This hollow shaft turns a robot's forearm about its length, ±300° at 150°/s. In mm forward of the elbow axis, it runs in taper roller bearings of 140 bore at 184 to 216 and 120 bore at −119 to −90, with an M120×2 nut behind. A wheel of 116 bore, on a 20×8×56 key, drives it at −202 to −141. Oil seals of 110 and 170 run at −267 to −255 and 221 to 236. It enters from the front, through front bearing and seal.

The next forearm piece meets it at 640, with a 150 recess, 6 deep, a 12 dowel hole at 0° and M12 threads in threes, 16° apart, about 45°, 135°, 225° and 315°, all on radius 100. A 131.4 bush sits at 625 to 645.8 round a standing 85 cable tube. Users clamp hoses outside. The housing round the bearings has a zero mark on top, at 90° and 228; the shaft needs one that lines up with it. At 640 it bears 3.5 kN, 3.5 kN m of bending and 3.6 kN m of torque. We need 1,500 a year.

Since it goes in from the front, every diameter behind the front seal steps down towards the rear: 170, 154, 140, 124, 122, 120, 116, 110. A 20° cone at the rear end opens the last seal's lip. The bore is 94 mm at its narrowest, 4.5 mm clear of the cable tube all round.

Ductile iron, sand-cast, gives the long hollow and the flange in one piece; the seats and seal tracks are then turned and ground. Bending peaks at the front bearing: 3.5 + 3.5 × 0.44 = 5.0 kN m. The weakest section, 124 over 94 mm just behind it, sees 40 MPa of bending and 14 MPa of shear from the torque, together √(40² + 3 × 14²) = 47 MPa, which leaves room for acceleration.

The wheel's seat is 0.09 mm oversize for a shrink fit, backed by the key. In front, the tube grows to 172 mm, with pads for hose clamps. The flange has a 149.89 mm spigot, and four ribs with milled lands between them, where hardened washers sit under the screws. A 132 mm counterbore takes the bush.

CAD program (build123d, mm):

```python
"""Tube shaft."""

import math
from dataclasses import dataclass, replace
from functools import cache
from build123d import *

STOCK = 4  # on machined faces of castings
LEAD_IN = 0.8
SEAL_LEAD, SEAL_ANGLE = 2, 30  # the lead-in that an O-ring passes: depth, angle to the axis
TIGHT = 0.02  # on the diameter of a bearing's seat; twice that under a taper roller bearing
PITCH = {3: 0.5, 4: 0.7, 5: 0.8, 6: 1, 8: 1.25, 10: 1.5, 12: 1.75, 16: 2, 20: 2.5, 24: 3}
CLEARANCE = {3: 3.4, 4: 4.5, 5: 5.5, 6: 6.6, 8: 9, 10: 11, 12: 13.5, 16: 17.5}
CAP_HEAD = {3: (5.5, 2.5), 4: (7, 3), 5: (8.5, 4), 6: (10, 5), 8: (13, 6), 10: (16, 8), 12: (18, 10), 16: (24, 14)}  # ISO 4762: head, key
X, Y, Z = Vector(1, 0, 0), Vector(0, 1, 0), Vector(0, 0, 1)
AXES = {"x": X, "y": Y, "z": Z}
CUT = Mode.SUBTRACT


def spot(axis, level, u=0, v=0):
    """The point at that level along an axis; u and v are the two other coordinates, in the order x, y, z."""
    return Vector({"x": (level, u, v), "y": (u, level, v), "z": (u, v, level)}[axis])


def pressed(d):
    """The shaft for a shrink fit in a hole of this size."""
    return d + min(round(0.0018 * d, 2), 0.09)


def spots(axis, level, points):
    return [spot(axis, level, *p) for p in points]


def polar(radius, angle, centre=(0, 0)):
    return centre[0] + radius * math.cos(math.radians(angle)), centre[1] + radius * math.sin(math.radians(angle))


def triples(radius, start, spread):
    """Four groups of three on a circle."""
    return [polar(radius, start + 90 * k + step) for k in range(4) for step in (-spread, 0, spread)]


def oblong(u0, u1, v0, v1, radius=0):
    return [(u0, v0, radius), (u1, v0, radius), (u1, v1, radius), (u0, v1, radius)]


def facing(at, up, toward=None):
    """The place at a point with its z along up and its x along toward."""
    return Location(Plane(Vector(at), x_dir=toward, z_dir=up))


def point(place, *at):
    return (place * Pos(Vector(*at))).position


def way(place, direction):
    return point(place, direction) - place.position


@dataclass(frozen=True)
class Hole:
    """A drilled hole from its mouth; up points out of the metal. With thread, d is tapped so deep."""
    at: Vector
    up: Vector
    d: float
    depth: float
    thread: float = 0
    pitch: float = 0
    reamed: bool = False


@dataclass(frozen=True)
class Seat:
    """A round milled face or bore from its floor; cored is the cast hole in it. A fit has a lead-in, a long one if it is sealed, and a fine one is ground."""
    at: Vector
    up: Vector
    d: float
    depth: float = STOCK
    cored: float = 0
    fit: bool = False
    fine: bool = False
    sealed: bool = False

    @property
    def lead(self):
        """The width and depth of the lead-in."""
        return (SEAL_LEAD * math.tan(math.radians(SEAL_ANGLE)), SEAL_LEAD) if self.sealed else (LEAD_IN, LEAD_IN)


@dataclass(frozen=True)
class Flat:
    """A milled face inside a convex outline; band is the width of a rim that has no metal within it."""
    axis: str
    side: int
    level: float
    points: list
    depth: float = STOCK
    band: float = 0

    @property
    def up(self):
        return AXES[self.axis] * self.side


def tapped(places, up, size, thread, pitch=0):
    pitch = pitch or PITCH[size]
    return [Hole(at, up, size, thread + math.ceil(2 * pitch), thread, pitch) for at in places]


@dataclass(frozen=True)
class Bolts:
    """A set of cap screws: where their heads bear, and what they clamp before their thread begins."""
    size: int
    length: int
    grip: float
    up: Vector
    heads: list

    def clear(self, depth=0):
        return [Hole(at, self.up, CLEARANCE[self.size], (depth or self.grip) + 0.5) for at in self.heads]

    def tapped(self):
        return tapped([at - self.up * self.grip for at in self.heads], self.up, self.size, math.ceil(self.length - self.grip + 1.5 * PITCH[self.size]))

    def sunk(self, depth, room=4):
        return [Seat(at, self.up, CAP_HEAD[self.size][0] + room, depth) for at in self.heads]

    def moved(self, place):
        return replace(self, up=way(place, self.up), heads=[point(place, at) for at in self.heads])


@dataclass(frozen=True)
class Gear:
    module: float
    teeth: int
    z0: float
    z1: float
    shift: float = 0
    backlash: float = 0.05  # off each tooth as hobbed

    @property
    def radius(self):
        return self.module * self.teeth / 2

    @property
    def tip(self):
        return self.radius + self.module * (1 + self.shift)


@dataclass(frozen=True)
class Bearing:
    name: str
    bore: float
    d: float
    width: float

    @property
    def tight(self):
        return TIGHT * (2 if "taper" in self.name else 1)

    @property
    def journal(self):
        return self.bore + self.tight

    @property
    def seat(self):
        return self.d - self.tight


FRONT_BEARING = Bearing("taper roller bearing 32928", 140, 190, 32)
REAR_BEARING = Bearing("taper roller bearing 32924", 120, 165, 29)
SMALL_SEAL = (110, 130, 12)
LARGE_SEAL = (170, 200, 15)
LAST_PLAY = 0.08
NOSE_X = 236
COVER_BACK = -277
WHEEL_4 = Gear(3, 80, -180, -141, 0, LAST_PLAY)
FRONT_BEARING_X, REAR_BEARING_X = 184, -119
TUBE_R, TUBE_BORE, WHEEL_4_BORE, TUBE_NUT = 86, 94, 116, (120, 2, 20)
WHEEL_4_HUB = (200, -202)  # diameter and rear end; its shrink fit carries 3.9 kN m
LINER_BUSH_D = 132
LINER_BUSH_Z = (625, 645)
TUBE_END = 640
JOINT_R = 114
JOINT_SPIGOT, JOINT_PLAY, JOINT_FLANGE = 150, 0.11, 28  # the spigots fit H8/f8
JOINT_WASHER, LAND_TURN = (13, 20, 2), 45  # ISO 7092, hardened; each three lie on a bare, milled land between two ribs
JOINT_BOLTS = Bolts(12, 50, JOINT_FLANGE, -Z, spots("z", -JOINT_FLANGE, triples(100, LAND_TURN, 16)))
JOINT_DOWEL = (100, 0)


def bends(points):
    """For each corner (u, v, radius) of a closed outline: where its arc begins, its middle, and where it ends. A negative radius is a chamfer."""
    found = []
    for before, here, after in zip(points[-1:] + points, points, points[1:] + points):
        p, radius = Vector(here[:2]), here[2] if len(here) > 2 else 0
        a, b = ((Vector(other[:2]) - p).normalized() if radius else Vector() for other in (before, after))
        if radius <= 0:
            found.append((p - a * radius, None, p - b * radius))
            continue
        half = math.acos(a.dot(b)) / 2
        found.append((p + a * (radius / math.tan(half)), p + (a + b).normalized() * (radius / math.sin(half) - radius), p + b * (radius / math.tan(half))))
    return found


def sketch(points, lay):
    """A face inside straight lines and corner arcs; lay puts (u, v) in space."""
    arcs, edges = [[None if p is None else lay(p.X, p.Y) for p in bend] for bend in bends(points)], []
    for (start, middle, end), following in zip(arcs, arcs[1:] + arcs):
        if middle is not None:
            edges.append(Edge.make_three_point_arc(start, middle, end))
        edges += [Edge.make_line(a, b) for a, b in [(start, end)] * (middle is None) + [(end, following[0])] if (b - a).length > 1e-6]
    return Face(Wire(edges))


def section(axis, level, points):
    return sketch(points, lambda u, v: spot(axis, level, u, v))


def slab(axis, low, high, points, edge=0, mode=Mode.ADD):
    """An outline extruded between two levels, its two rims rounded by edge."""
    solid = Solid.extrude(section(axis, low, points), AXES[axis] * (high - low))
    if edge:
        rims = solid.edges().group_by(Axis((0, 0, 0), AXES[axis]))
        solid = solid.fillet(edge, rims[0] + rims[-1])
    add(solid, mode=mode)


def spun(profile, place=Location()):
    return Solid.revolve(section("y", 0, profile), 360, Axis.Z).moved(place)


def turned(profile, axis="z", centres=((0, 0),), mode=Mode.ADD):
    """A profile (radius, level, corner radius) revolved about an axis through each centre."""
    add([spun(profile, facing(spot(axis, 0, *c), AXES[axis])) for c in centres], mode=mode)


def stepped(start, outside, inside=(), gear=None):
    """The profile of a turned piece from steps (diameter, end level), with a lead-in on every outer corner but a gear's rim."""
    def side(steps):
        return [p for (d, end), begin in zip(steps, [start] + [s[1] for s in steps]) for p in ((d / 2, begin), (d / 2, end))]

    plain, profile = side(outside) + side(inside or [(0, outside[-1][1])])[::-1], []
    for before, here, after in zip(plain[-1:] + plain, plain, plain[1:] + plain):
        p = Vector(here)
        a, b = Vector(before) - p, Vector(after) - p
        size = 0 if gear and here[0] == gear.tip else min(LEAD_IN, 0.4 * a.length, 0.4 * b.length)
        profile += [tuple(p + leg.normalized() * size)[:2] for leg in (a, b)] if here[0] and b.cross(a).Z > 0 and size > 0.15 else [here]
    return profile


def coned(profile, d, end, drop, length):
    """The profile with a long cone, which opens a seal's lip, in place of the lead-in at that end of a diameter."""
    swap = {(d / 2 - LEAD_IN, end): (d / 2 - drop, end), (d / 2, end + math.copysign(LEAD_IN, length)): (d / 2, end + length)}
    return [next((new for old, new in swap.items() if math.dist(old, p) < 1e-6), p) for p in profile]


def cutter(feature):
    """The room that a hole, seat or flat takes."""
    if isinstance(feature, Flat):
        return Solid.extrude(section(feature.axis, feature.level, feature.points), feature.up * (feature.depth + 0.5))
    r, depth = feature.d / 2, feature.depth
    if isinstance(feature, Seat):
        top = [(r, depth - feature.lead[1]), (r + feature.lead[0], depth), (0, depth)] if feature.fit else [(r, depth + 0.5), (0, depth + 0.5)]
        return spun([(0, 0), (r, 0), *top], facing(feature.at, feature.up))
    core = tap_drill(feature) / 2
    wall = [(r, -feature.thread), (core, -feature.thread)] if feature.thread else []
    return spun([(0, 0.5), (r, 0.5), *wall, (core, -depth), (0, -depth - 0.6 * core)], facing(feature.at, feature.up))


def tap_drill(hole):
    return round(hole.d - hole.pitch + 0.01, 1)


def machine(features):
    """Cuts the flats and seats, then the holes."""
    for kind in ((Flat, Seat), Hole):
        if rooms := [cutter(f) for f in features if isinstance(f, kind)]:
            add(rooms, mode=CUT)


def dowel_holes(places, up, d, depth):
    return [Hole(at, up, d, depth, reamed=True) for at in places]


def zero_marks(*marks):
    """Each axis is at zero where its two marks (place, up) line up; they are drilled, not plates."""
    return [Hole(Vector(at), up, 5, 2) for at, up in marks]


TUBE_REAR, TUBE_WAIST = COVER_BACK + 6, 150
TUBE_STEPS = [(SMALL_SEAL[0], WHEEL_4_HUB[1] - 1), (pressed(WHEEL_4_BORE), WHEEL_4.z1), (TUBE_NUT[0], REAR_BEARING_X + 4), (REAR_BEARING.journal, -84),
              (122, TUBE_WAIST), (124, FRONT_BEARING_X - 4), (FRONT_BEARING.journal, FRONT_BEARING_X + FRONT_BEARING.width), (154, 219), (LARGE_SEAL[0], NOSE_X + 3)]


def joint_ribs(start, end):
    """Four ribs that run up to a flange between its groups of screws."""
    for axis in "xy":
        slab(axis, -20, 20, [(-TUBE_R + 6, start), (TUBE_R - 6, start), (JOINT_R - 3, start + 0.6 * (end - start), 20), (JOINT_R - 3, end), (3 - JOINT_R, end), (3 - JOINT_R, start + 0.6 * (end - start), 20)], edge=5)


def front_flange(end):
    return [(TUBE_R, end - JOINT_FLANGE, 3), (JOINT_R, end - JOINT_FLANGE, 3), (JOINT_R, end + STOCK), (JOINT_SPIGOT / 2 + STOCK, end + STOCK), (JOINT_SPIGOT / 2 + STOCK, end + 5 + STOCK), (0, end + 5 + STOCK)]


def spigot_profile(end):
    r = (JOINT_SPIGOT - JOINT_PLAY) / 2
    return [(r - LEAD_IN, end + 5), (r, end + 5 - LEAD_IN), (r, end), (JOINT_R + 2, end)]


def joint_holes(end):
    return [*JOINT_BOLTS.moved(Pos(0, 0, end)).clear(), *dowel_holes([Vector(*JOINT_DOWEL, end)], Z, 12, 17)]


def joint_lands(end):
    """The four slots whose front walls are the seats of a flange's washers, on the piece as turned by LAND_TURN."""
    seat = end - JOINT_FLANGE + JOINT_WASHER[2]
    return [Flat(axis, side, side * (TUBE_R - 0.5), oblong(-46, 46, seat - 18, seat, 8), JOINT_R - TUBE_R + 1) for axis in "xy" for side in (1, -1)]


def mill_lands(end):
    add([cutter(land).rotate(Axis.Z, -LAND_TURN) for land in joint_lands(end)], mode=CUT)


@cache
def tube_casting():
    with BuildPart() as tube:
        turned([(0, TUBE_REAR - STOCK), (64, TUBE_REAR - STOCK), (64, 160), (74, 176), (74, 205), (89, 214), (89, NOSE_X - 1), (104, NOSE_X - 1), (104, 256, 6), (TUBE_R, 275, 20), *front_flange(TUBE_END)])
        joint_ribs(TUBE_END - 85, TUBE_END - 12)
        slab("x", -TUBE_R - 5, TUBE_R + 5, oblong(-37, 37, 290, 604, 24), edge=5)
        turned([(0, -300), (TUBE_BORE / 2, -300), (TUBE_BORE / 2, 200, 30), (68, 290, 30), (68, 590), (62, 610), (62, 700), (0, 700)], mode=CUT)
    return tube.part


TUBE_PROFILE = [p for p in coned(stepped(TUBE_REAR, TUBE_STEPS + [(230, 260)]), SMALL_SEAL[0], TUBE_REAR, 3, 8) if 0 < p[0] < 100] + [(106, NOSE_X + 3)]
TUBE_KEY = (20, 8, 56, WHEEL_4.z1 - 31)  # DIN 6885 A, low form: width, height, length, middle; it backs up the shrink fit
LINER_BUSH_SEAT = Seat(Z * LINER_BUSH_Z[0], Z, LINER_BUSH_D, LINER_BUSH_Z[1] - LINER_BUSH_Z[0], fit=True)
TUBE_CUTS = [*joint_holes(TUBE_END), *[h for s in (1, -1) for h in tapped(spots("x", s * (TUBE_R + 5), [(y, z) for y in (-18, 18) for z in (400, 510)]), X * s, 10, 12)], *zero_marks(((0, 104, NOSE_X + 11), Y))]


def key_seat(shaft, key):
    width, height, length, middle = key
    return Flat("x", 1, shaft / 2 - height / 2 - 0.5, oblong(-width / 2, width / 2, middle - length / 2, middle + length / 2, width / 2), height / 2 + 0.5)


with BuildPart() as tube:
    add(tube_casting())
    turned([(0, TUBE_REAR), *TUBE_PROFILE, (106, -300), (0, -300)], mode=CUT)
    turned([(0, TUBE_END + 5), *spigot_profile(TUBE_END), (JOINT_R + 2, 700), (0, 700)], mode=CUT)
    machine([key_seat(WHEEL_4_BORE, TUBE_KEY), LINER_BUSH_SEAT, *TUBE_CUTS])
    mill_lands(TUBE_END)

result = tube.part
```
